This piece is the outer edge of a life-size posable hand's back. It carries the little finger and folds 16 degrees inward when the palm cups. From the wrist joint, with x to the fingers, y to the thumb and z to the back, the finger's link spreads about (57.3, -27, -7.9) on a 4.09 mm pin, 16 mm long, leaning 3 degrees from z. It swings from 44 degrees outward to 2 inward. The link's eye is 8.4 mm across and reaches from 3.5 below that point to 5.5 above. Behind the eye a spur points to the wrist and ends 6.6 mm from the pivot; its flanks lie 35 degrees to each side of the link's middle line, and meet the stops. The finger bends 9.5 mm further on, round a 12 mm ball, and its raised knuckle must slide under this piece. A 5.09 mm cupping pin crosses the seam to the next strip at (47, -18, -3), along (0.16, 0.94, 0.31), and enters 7.5 mm. The palm's core ends at x = 29. The finger passes on about 0.09 N m. We need 5,000 a year.

The piece is a visible skin with two pivots in it, so I mould it in PVC. The link slides into a pocket from the front, and the pocket's rear flanks stop the spread. Its pin enters from the palm side and ends on a floor 9 mm above the pivot point, so the back stays unbroken.

A notched hood, at least 1.1 mm thick, covers the knuckle and is open underneath for the bending finger. The cupping pin's hole is blind and 8 mm deep, which leaves 0.5 mm beyond the pin. It lies askew to the mould's opening, so it is drilled and reamed in a jig.

The heel starts 0.3 mm clear of the core and slopes by 9 degrees, to leave room for the fold. Two pockets from the seam thin the thick middle, where they don't show.

CAD program (CadQuery, mm):

```python
"""Little strip."""

from math import degrees, hypot, radians, sqrt, tan
import cadquery as cq

PLAY = 0.25  # round what moves in a moulded socket
STOP_PLAY = 0.03  # at a stop
SLICE_PLAY = 0.2  # above and below the link's eye in its pocket
RIM_GAP = 0.15  # from a hinge's axis to the rim beside it
LEAD_IN = 0.5
DRAFT, POCKET_DRAFT = 1, 3
DRILL_POINT = 0.3  # in diameters
FAR = 60  # reach of a cut that goes right through
PIVOT_PIN_D, PIVOT_PIN_LENGTH = 4, 16  # d: of its holes
HEADED_PIN_D, HEADED_PIN_LENGTH = 5, 13
SPOT_FACE = 7  # round the end of a finger's pivot pin
HOLE_SPARE = 0.5  # a headed pin's hole runs so far past it
TAIL_PIVOT, TAIL_EYE, TAIL_BOTTOM, TAIL_TOP, TAIL_REACH, TAIL_FLOOR = 9.5, 4.2, -3.5, 5.5, 6.6, 9
SPUR_ANGLE = 35
KNUCKLE_BEVEL = 40
RIM_EDGE = 0.3  # the radius on a rim
PALM = [
    (-1, [(-5, -13.5), (-14, -11), (-18, -4), (-15.5, 5), (-11, 10.2), (-7, 12.5), (-3.5, 13.4), (0, 13.6), (4, 13.3), (9, 11.5), (14.5, 6), (17, -3), (14, -10.5), (5, -13.5)]),
    (8, [(-7, -16), (-19, -13.5), (-24, -4.5), (-20.5, 5.5), (-14, 11), (-9, 13.2), (-4.5, 14.2), (0, 14.5), (5, 14), (11.5, 12), (18, 7), (21, -3), (17.5, -13), (6, -16)]),
    (20, [(-8, -17), (-23, -16), (-29, -5.5), (-24.5, 5), (-16.5, 9.8), (-10.5, 12.3), (-5.5, 13.3), (0, 14), (6, 13.5), (13.5, 12), (21, 6.5), (23.8, -3), (20, -14), (7, -16.5)]),
    (35, [(-10, -15), (-27, -17), (-33.5, -7), (-28, 2.8), (-19, 7.3), (-12, 10.6), (-6, 11.1), (1.5, 13.3), (8, 12.1), (17.5, 11.6), (24.5, 6), (27.2, -2.5), (23.3, -13.3), (8, -14)]),
    (48, [(-10, -14.5), (-29, -17), (-35.5, -8), (-30, 1.8), (-21.3, 5.6), (-13.5, 9.2), (-6, 9.2), (2.8, 12.6), (10.5, 10.7), (21.5, 10.6), (28, 5.8), (30.6, -1.5), (26.8, -12), (10, -12.5)]),
    (55, [(-10, -14.5), (-29.7, -17), (-37.9, -8), (-32.4, 1.9), (-22.3, 4.6), (-14.5, 8.2), (-6, 8.1), (3.2, 12.3), (11.8, 10), (23.5, 9.8), (32.5, 5), (37, -1), (28.3, -11), (10.7, -12.2)]),
    (62, [(-10, -14.5), (-30.4, -17), (-39.3, -8), (-33.7, 1.8), (-23.3, 3.8), (-15.2, 7.2), (-6, 7.2), (4.3, 12), (13.2, 9.3), (25, 9.3), (34, 5), (37.9, -2), (30.5, -11.5), (11.4, -11.8)]),
    (70, [(-10, -14.5), (-31, -17), (-39.8, -8), (-34, 1.7), (-24.5, 3), (-15.8, 6.1), (-6, 6.3), (5.6, 11.7), (15.3, 8.5), (26.5, 8.7), (35.3, 4.8), (38.3, -3), (32.5, -12.5), (12, -11.5)]),
    (83, [(-10, -13.5), (-31, -16), (-39.5, -8), (-33.5, 1), (-25, 2), (-15.8, 5.1), (-6, 5.6), (6.6, 11.3), (18, 7.9), (29, 8.1), (36.5, 4.2), (39.5, -3.5), (33, -12), (12, -11)]),
]
TENDONS, TENDON_FLANK, TENDON_RISE = (5, 7, 9), 0.5, (20, 40)  # which points are crests; how hollow their flanks are; where they rise from the wrist
CORE_FACE = 29  # where the strips begin
SEAM, KNUCKLE_ROLL = 0.5, 3
SEAM_AT, SEAM_HEADING, SEAM_LEAN = (52, -21.8, 6), -9.5, 18
PIVOT, SPREAD, ENTRY = (57.3, -27, -7.9), (-44, 2), -9.5
HOOD = [(55.2, -38), (57.2, -35), (58.7, -32.1), (60.3, -29.9), (63, -28.2), (68.8, -26.3), (69.8, -24.5)]
HOOD_WALL = 1.1  # at the least
HOOD_ROOM = [(-5.6, 6.2), (-4, 8.3), (-2, 9.9), (1, 11.4), (12, 16)]  # under a hood: ahead of the ball, and above it
HOOD_SIDE, HOOD_SKIRT = 9.1, -0.5  # the room's half width at the edge of the hand, and how far the hood reaches below the ball
CUP = (47, -3)  # x and z of the pin
HEEL_Z = 3
HEEL_SLOPE = 9  # behind a cupping strip; it meets the core when the palm is cupped
CUP_GAP, CUP_WALL = 0.3, 5  # behind a cupping strip; the wall under the pin's head
STRIP_POCKETS = [((36.8, -29.3, -6), 7.5, 11), ((43.5, -31, -10.8), 8, 2.6)]


def frame(at=(0, 0, 0), heading=0, roll=0):
    return cq.Location(at, (0, 0, 1), heading) * cq.Location((0, 0, 0), (1, 0, 0), roll)


OVER = frame(roll=180)
ALONG_Y = frame(roll=-90)  # lays z along y
UPRIGHT = frame(roll=90)  # lays y along z
SEAM_FRAME = frame(SEAM_AT, SEAM_HEADING, SEAM_LEAN)
SEAM_NORMAL = cq.Plane(SEAM_FRAME * ALONG_Y).zDir
HEEL = cq.Location((CORE_FACE + CUP_GAP, 0, HEEL_Z), (0, 1, 0), -HEEL_SLOPE)


def spread_frame(heading):
    """On the axis that a finger spreads about, level with its ball."""
    return frame(PIVOT, roll=KNUCKLE_ROLL) * frame(heading=heading)


def knuckle_frame(heading):
    return spread_frame(heading) * frame((TAIL_PIVOT, 0, 0))


def cup_frame():
    """Where a cupping pin crosses the middle of its seam; z points to the thumb."""
    x, z = CUP
    x0, y0, z0 = SEAM_AT
    n = SEAM_NORMAL
    y = y0 - (n.x * (x - x0) + n.z * (z - z0)) / n.y
    return frame((x, y, z), SEAM_HEADING, SEAM_LEAN) * ALONG_Y


def eased(rows, count=16):
    """Rows at even steps, on curves that pass through the given ones without overshooting: a loft through uneven sections bulges."""
    steps = [hypot(b[0] - a[0], max(abs(v - u) for u, v in zip(a[1:], b[1:]))) for a, b in zip(rows, rows[1:])]
    rates = [[(v - u) / h for u, v in zip(a, b)] for a, b, h in zip(rows, rows[1:], steps)]
    slopes = [rates[0], *([2 * p * q / (p + q) if p * q > 0 else 0 for p, q in zip(a, b)] for a, b in zip(rates, rates[1:])), rates[-1]]
    for i in range(count):
        s, k = i * sum(steps) / (count - 1), 0
        while k < len(steps) - 1 and s > steps[k]:
            s, k = s - steps[k], k + 1
        t, h = s / steps[k], steps[k]
        yield [(1 + 2 * t) * (1 - t) ** 2 * a + t * (1 - t) ** 2 * h * p + t * t * (3 - 2 * t) * b + t * t * (t - 1) * h * q for a, b, p, q in zip(rows[k], rows[k + 1], slopes[k], slopes[k + 1])]


def section(x, points):
    edge = cq.Edge.makeSpline([cq.Vector(x, y, z) for y, z in points], periodic=True, parameters=list(range(len(points) + 1)))
    return cq.Wire.assembleEdges([edge])


def prism(place, outline, z0, z1):
    return cq.Workplane(cq.Plane(place)).workplane(offset=z0).polyline(outline).close().extrude(z1 - z0)


def round_bar(place, d, depth):
    return cq.Workplane(cq.Plane(place)).circle(d / 2).extrude(depth)


def pin_hole(place, d, depth):
    r = d / 2
    profile = [(0, -0.3), (r + LEAD_IN, -0.3), (r + LEAD_IN, 0), (r, LEAD_IN), (r, depth), (0, depth + DRILL_POINT * d)]
    return cq.Workplane(cq.Plane(place * UPRIGHT)).polyline(profile).close().revolve(360, (0, 0, 0), (0, 1, 0))


def pocket(floor, wide, high, depth):
    """Opens from its floor along the z of the place."""
    outline = cq.Sketch().rect(wide, high).vertices().fillet(min(0.35 * min(wide, high), 2.5))
    return cq.Workplane(cq.Plane(floor)).placeSketch(outline).extrude(depth, taper=-POCKET_DRAFT)


def drafted_slot(place, z0, z1):
    """What lies between two heights; they open by the draft along the x of the place."""
    rise = FAR * tan(radians(DRAFT))
    return prism(place * UPRIGHT, [(-FAR, z0 + rise), (FAR, z0 - rise), (FAR, z1 + rise), (-FAR, z1 - rise)], -FAR, FAR)


def tail_pocket(place, swing):
    """An eye swings about the z of the place, and goes in along its x; the pocket's rear flanks are the stops."""
    room, lean = TAIL_EYE + PLAY, SPUR_ANGLE + degrees((PLAY - STOP_PLAY) / sqrt(TAIL_REACH**2 - TAIL_EYE**2))
    rear = TAIL_REACH + PLAY
    slot = cq.Workplane(cq.Plane(place * frame((-rear, 0, 0)))).box(rear, 2 * room, FAR, centered=(False, True, True))
    for side, angle in ((1, swing[0] + lean), (-1, swing[1] - lean)):
        flank = place * frame(heading=angle) * frame((0, side * (room - FAR / 2), 0))
        slot = slot.intersect(cq.Workplane(cq.Plane(flank)).box(2 * FAR, FAR, FAR))
    for angle in swing:
        slot = slot.union(cq.Workplane(cq.Plane(place * frame(heading=angle))).box(TAIL_PIVOT, 2 * room, FAR, centered=(False, True, True)))
    return slot.intersect(drafted_slot(place, TAIL_BOTTOM - SLICE_PLAY, TAIL_TOP + SLICE_PLAY))


def sunk(points, depth):
    """A section's points, so far under its outline."""
    moved = []
    for (y, z), a, b in zip(points, [points[-1], *points], [*points[1:], points[0]]):
        dy, dz = b[0] - a[0], b[1] - a[1]
        length = hypot(dy, dz)
        moved.append((y + depth * dz / length, z - depth * dy / length))
    return moved


def with_tendons(x, points):
    """A section with a point between each two of its own; those beside a crest lie lower."""
    hollow = TENDON_FLANK * min(max((x - TENDON_RISE[0]) / (TENDON_RISE[1] - TENDON_RISE[0]), 0), 1)
    finer = []
    for k, here in enumerate(points):
        around = [points[(k + step) % len(points)] for step in (-1, 0, 1, 2)]
        y, z = (((b + c) * 9 - a - d) / 16 for a, b, c, d in zip(*around))
        finer += [here, (y, z - hollow * (k in TENDONS or k + 1 in TENDONS))]
    return finer


def palm_body(depth=0.0):
    """The strip is cut from it."""
    rows = eased([(x, *sum(sunk(with_tendons(x, points), depth), ())) for x, points in PALM], 20)
    return cq.Workplane(obj=cq.Solid.makeLoft([section(x, list(zip(rest[::2], rest[1::2]))) for x, *rest in rows]))


def strip_plan():
    """From the core's face to the hood's edge, which stands along the axis that the finger spreads about."""
    start = CORE_FACE + CUP_GAP
    top = frame((0, 0, PIVOT[2] + HOOD_ROOM[2][1]), roll=KNUCKLE_ROLL)
    return prism(top, [(start, -FAR), (HOOD[0][0], -FAR), *HOOD, (HOOD[-1][0], FAR), (start, FAR)], -FAR / 2, FAR / 2)


def wall(z):
    """Behind the ball."""
    return HOOD_ROOM[0][0] + (z - HOOD_ROOM[0][1]) * tan(radians(DRAFT)), z


headings = SPREAD[0], sum(SPREAD) / 2, SPREAD[1]

room = cq.Workplane()
for angle in headings:
    # the room opens to the seam
    room = room.add(prism(knuckle_frame(angle) * UPRIGHT, [wall(-25), *HOOD_ROOM, (25, HOOD_ROOM[-1][1]), (25, -25)], -FAR / 4, HOOD_SIDE))
room = room.combine().intersect(palm_body(HOOD_WALL))

beside_seam = cq.Workplane(cq.Plane(SEAM_FRAME * frame((0, -SEAM / 2 - FAR, 0)))).box(2 * FAR, FAR, 2 * FAR, centered=(True, False, True))
part = strip_plan().intersect(beside_seam).intersect(palm_body())
part = part.faces(cq.selectors.ParallelDirSelector(SEAM_NORMAL)).edges("%BSPLINE").fillet(RIM_EDGE)
part = part.intersect(cq.Workplane(cq.Plane(HEEL)).box(FAR, 2 * FAR, 2 * FAR, centered=(False, True, True)))

for angle in headings:  # a hood is open underneath
    place = knuckle_frame(angle) * UPRIGHT
    part = part.cut(prism(place, [(FAR, 8), (-RIM_GAP, 0.5), (-RIM_GAP - 25 * tan(radians(KNUCKLE_BEVEL)), -25), (FAR, -25)], -FAR, FAR))
    part = part.cut(prism(place, [wall(-25), wall(-HOOD_SKIRT), (25, -HOOD_SKIRT), (25, -25)], -FAR, FAR))
part = part.cut(room)

part = part.cut(tail_pocket(spread_frame(ENTRY), [angle - ENTRY for angle in SPREAD]))
# where the pin through the eye stops; z points back along it, to the palm side
pin_floor = spread_frame(0) * frame((0, 0, TAIL_FLOOR)) * OVER
part = part.cut(round_bar(pin_floor, PIVOT_PIN_D, FAR / 2))
part = part.cut(round_bar(pin_floor * frame((0, 0, PIVOT_PIN_LENGTH)), SPOT_FACE, FAR / 4))

for at, long, high in STRIP_POCKETS:  # they open to the thumb's side
    part = part.cut(pocket(frame(at, roll=KNUCKLE_ROLL) * frame(heading=ENTRY) * ALONG_Y, long, high, FAR / 3))

cup_face = cup_frame() * frame((0, 0, -SEAM / 2))
part = part.cut(pin_hole(cup_face * OVER, HEADED_PIN_D, HEADED_PIN_LENGTH - CUP_WALL - SEAM + HOLE_SPARE))

result = part
```
